The control console of our wooden rover needs a post on the vehicle's centre line. Zero is the winding axis fore and aft (rear is plus) and the floor's top in height.

The floor is 3 mm thick and has two slots for the post, 4.2 mm long and 3 mm wide, centred at -32.8 and +28.9. Gears run 3.3 mm below its underside. A cross wall goes in afterwards, its front face at +31. Between -15 and +15 a ratchet moves level with the floor's top and mustn't be touched. It rises up to 0.35 mm above that level when the winding key is pushed in from below.

At the top, the post carries a plate with a slot of 3.6 x 3 mm. On the plate's underside, the middle of that slot is at -0.6, 44.6 mm up, and the plate rises 13° toward the rear.

Expect a careless finger to push the top sideways with 1 N. It should look like a light lattice mast. No glue or tools, 10,000 a year.

One upright plate of 3 mm birch plywood fits both floor slots and makes foot and column together. It is laser-cut, with the face grain running up the column.

The foot is a beam 66 mm long and 4.3 mm high. Two hooked feet drop through the slots and slide 1.6 mm forward, so their toes grip under the floor. They reach 2.7 mm below it, clear of the gears. The cross wall then stands against the beam's rear end and locks it. Over the ratchet the beam is relieved by 0.6 mm. The ratchet can rise 0.35 mm, so 0.25 mm stays clear; with a relief of only 0.2 mm it would meet the beam with 0.15 mm of overlap and rub during winding.

The column is 5.4 mm wide, with seven triangular openings at a 4.6 mm pitch, pointing alternately fore and aft. Beside each, 1.4 mm of wood remains on both sides. At the lowest, 1 N acts 35 mm higher: 35 / (2.8 × 9 / 6) = 8 MPa, which the upright grain takes. The head is cut at 13° and has a tight 3.68 mm tab.

CAD program (CadQuery, mm):

```python
"""Console post, seen from the side: x runs rearward from the winding axis and y upward, with the floor's top at y = 28."""

from math import atan2, cos, degrees, hypot, radians, sin
import cadquery as cq

T = 3
GRIP = 0.08  # a tab is so much wider than its mortise
GAP = 0.2  # between faces that pass each other
LEAD_IN = 0.4
PIN = 3.6
FLOOR_Z = 25
FLOOR_TOP = FLOOR_Z + T
RAIL_TOP = 32.3
FOOT = 2.6
FOOT_SLIDE = 1.6
BULKHEADS_Y = (-37.3, 32.5, 37.3)
CONSOLE_Y, CONSOLE_Z, CONSOLE_TILT = 5.2, 77, 13
CONSOLE_FEET_Y = (-33.6, 28.1)
CONSOLE_POST_TAB = -6.6
COLUMN, LATTICE, LATTICE_Z, LATTICE_PITCH, LATTICE_HOLES = 5.4, 2.6, 37.5, 4.6, 7
COLUMN_Y = -0.3


def polar(radius, angle, centre=(0, 0)):
    return centre[0] + radius * cos(radians(angle)), centre[1] + radius * sin(radians(angle))


def turned(point, angle, centre=(0, 0)):
    return polar(hypot(*point), degrees(atan2(point[1], point[0])) + angle, centre)


def outline(*corners):
    """A plate with a polygon of (x, y) for its outline."""
    return cq.Workplane("XY").polyline(corners).close().extrude(T / 2, both=True)


def tab(x, y, way, width, length=T, grip=GRIP):
    """A tight tab with a lead-in, from its root toward the angle way."""
    half = (width + grip) / 2
    side = [(-LEAD_IN, half), (length - LEAD_IN, half), (length, half - LEAD_IN / 2)]
    corners = side + [(a, -b) for a, b in reversed(side)]
    return outline(*(turned(corner, way, (x, y)) for corner in corners))


def hooked_foot(y, way):
    """Its toe points along way, under the floor."""
    sole, toe = FLOOR_Z - T + 0.3, FOOT / 2 + FOOT_SLIDE
    corners = ((-FOOT / 2, FLOOR_TOP), (-FOOT / 2, sole), (toe, sole), (toe, FLOOR_Z - GAP), (toe - LEAD_IN, FLOOR_Z), (FOOT / 2, FLOOR_Z), (FOOT / 2, FLOOR_TOP))
    return outline(*((y + way * along, z) for along, z in corners))


front, rear, head = COLUMN_Y - COLUMN / 2, COLUMN_Y + COLUMN / 2, (CONSOLE_Y, CONSOLE_Z)
seat = [turned((CONSOLE_POST_TAB + x, -T), CONSOLE_TILT, head) for x in (-2.6, 0, 2.6)]
toe = CONSOLE_FEET_Y[0] - FOOT / 2
post = outline((toe, FLOOR_TOP), (toe, RAIL_TOP), (front, RAIL_TOP), (front, 69), seat[0], seat[2], (rear, 69), (rear, RAIL_TOP),
               (BULKHEADS_Y[1] - T / 2, RAIL_TOP), (BULKHEADS_Y[1] - T / 2, FLOOR_TOP))
# it bridges the ratchet wheel, which the key can lift 0.35 above the floor
post = post.cut(cq.Workplane("XY").center(0, FLOOR_TOP).rect(30, 2 * 0.6).extrude(T / 2, both=True))
post = post.union(tab(*seat[1], 90 + CONSOLE_TILT, PIN))
for y in CONSOLE_FEET_Y:  # the bulkhead behind it keeps the feet from sliding out
    post = post.union(hooked_foot(y, -1))
for k in range(LATTICE_HOLES):
    z, way = LATTICE_Z + LATTICE_PITCH * k, (-1) ** k
    post = post.cut(outline((COLUMN_Y - way * LATTICE / 2, z - way * LATTICE), (COLUMN_Y + way * LATTICE / 2, z),
                            (COLUMN_Y - way * LATTICE / 2, z + way * LATTICE)))

result = post
```
